Where an upright steel post of a luggage trolley passes through its plastic top cover, a loose-fitting ring hides the hole. The ring is 48 mm across and 3 mm thick, with a 32.8 mm bore, and is glued to the cover. Something has to hold it down for good, because cases knock it.

- The post is 32 mm in diameter and painted. It can't be drilled here.
- The part slides on from the post's lower end before the post is fitted, and is fixed later from the luggage side.
- A clear pane's edge runs 20 mm from the post's axis.
- A welded lug on the post begins 64 mm above the ring.
- It must come loose again with a hex key.
- 60 a year.

A plain length of tube round the post can press on the ring and be locked at any height. The tube is 38 mm outside with a 2.5 mm wall. Its 33 mm bore slides over the painted post with 0.5 mm all round, and its outside stays 1 mm clear of the pane's edge.

It is sawn to 62 mm, which leaves 2 mm below the lug. Steel S235 allows threads straight in the wall: 2.5 mm is about three and a half turns of M4, enough for screws that only press on the post.

Two such holes, 38 and 55 mm above the lower end, face the luggage side. Two screws one above the other stop the sleeve from rocking, and sit high enough for a key to reach. The holes are drilled and tapped in a jig. Powder coat goes on the outside only, so the bore keeps its clearance.

CAD program (build123d, mm):

```python
"""Post sleeve. Holds the ring down on the top cover; its two screws bear on the post."""

from build123d import *

CUFF_D, CUFF_WALL, CUFF_L, CUFF_SCREWS = 38, 2.5, 62, (38, 55)  # sleeve at the foot of the post


def plain_ring(outside, bore, length):
    with BuildPart() as ring:
        with BuildSketch():
            Circle(outside / 2)
            Circle(bore / 2, mode=Mode.SUBTRACT)
        extrude(amount=length)
    return ring.part


with BuildPart() as sleeve:
    add(plain_ring(CUFF_D, CUFF_D - 2 * CUFF_WALL, CUFF_L))
    with BuildSketch(Plane.XZ):
        with Locations([(0, z) for z in CUFF_SCREWS]):
            Circle(2)  # M4
    extrude(amount=CUFF_D, mode=Mode.SUBTRACT)

result = sleeve.part
```
